Under a helium hull of 445.5 mm radius and 0.03 mm film, this piece holds a saddle up against the belly, and the saddle carries one end of the gondola. From the belly seam as datum, the saddle's flat underside lies 17 mm down; its flanks rise at 18° on a line that meets the hull at a tangent, it is 50 mm long and 100 mm wide, and a socket of 14.9 × 24.9 mm sticks down through its middle. The steady load is 3.8 N, a hand may pull 10 N sideways 327 mm below the belly, the flanks are free up to 50° from the seam, and four are needed a year.

Thin film cannot take a point load, so the pull has to enter it as shear over a wide area. One self-adhesive polyester strip, 75 mm wide and 0.05 mm thick, runs from flank to flank with the saddle lying in it. It leaves the saddle at 18° and touches the hull at a tangent, so the steady load does not peel it.

Each leg pulls 3.8 / (2 sin 18°) = 6.1 N. The strip stays on the hull from 18° to 32°, which is 109 mm. Over 109 × 75 mm the adhesive sees 0.75 kPa.

A window of 15.9 × 25.9 mm lets the socket through with 0.5 mm all round. Beside it 59 mm of width remains. In a sideways catch the saddle tips on its far edge, 40 mm from the leg's line, so the leg may reach 10 × 327 / 40 = 82 N. That is 28 MPa beside the window and 10 kPa on the adhesive, which a pull test should confirm.

It is cut flat by laser, window included.

The model, in build123d:

```python
"""Hanger tape. One sling from flank to flank: the saddle lies in it, and its socket passes through the window."""

import math
from build123d import *

HULL_R = 445.5
GLUE = 0.05  # thickness of the strip's own adhesive
TAPE_T = 0.05
HANGER_TAPE_W, HANGER_TAPE_TO = 75, 32
UPRIGHT_T = 10
UPRIGHT_W = 20
SOCKET_WALL = 2.2
SOCKET_PLAY = 0.5
SADDLE_LEAN = 18
SADDLE_DROP = 17
SADDLE_R = 20
SOCKET_T, SOCKET_W = (size + SOCKET_PLAY + 2 * SOCKET_WALL for size in (UPRIGHT_T, UPRIGHT_W))
SADDLE_FLAT = (HULL_R - SADDLE_R - (HULL_R + SADDLE_DROP - SADDLE_R) * math.cos(math.radians(SADDLE_LEAN))) / math.sin(math.radians(SADDLE_LEAN))
TAPE_WINDOW = (SOCKET_T + 1, SOCKET_W + 1, 2.5)


def sling_outline(out):
    """All that lies within the hanger tape's way, grown by out; the belly seam is at the origin."""
    with BuildSketch(Plane.YZ) as outline:
        with BuildLine():
            fold = CenterArc((SADDLE_FLAT, SADDLE_R - SADDLE_DROP), SADDLE_R + out, -90, SADDLE_LEAN)
            patch = CenterArc((0, HULL_R), HULL_R + out, SADDLE_LEAN - 90, HANGER_TAPE_TO - SADDLE_LEAN)
            Line(fold @ 1, patch @ 0)
            Polyline(patch @ 1, (0, HULL_R), (0, -SADDLE_DROP - out), fold @ 0)
        make_face()
        mirror(about=Plane.YZ)
    return outline.sketch


outside, inside = sling_outline(GLUE + TAPE_T), sling_outline(GLUE)
with BuildPart() as tape:
    extrude(outside, amount=HANGER_TAPE_W / 2, both=True)
    extrude(inside, amount=HANGER_TAPE_W / 2, both=True, mode=Mode.SUBTRACT)
    with BuildSketch():
        RectangleRounded(*TAPE_WINDOW)
    extrude(amount=-2 * SADDLE_DROP, mode=Mode.SUBTRACT)

result = tape.part
```
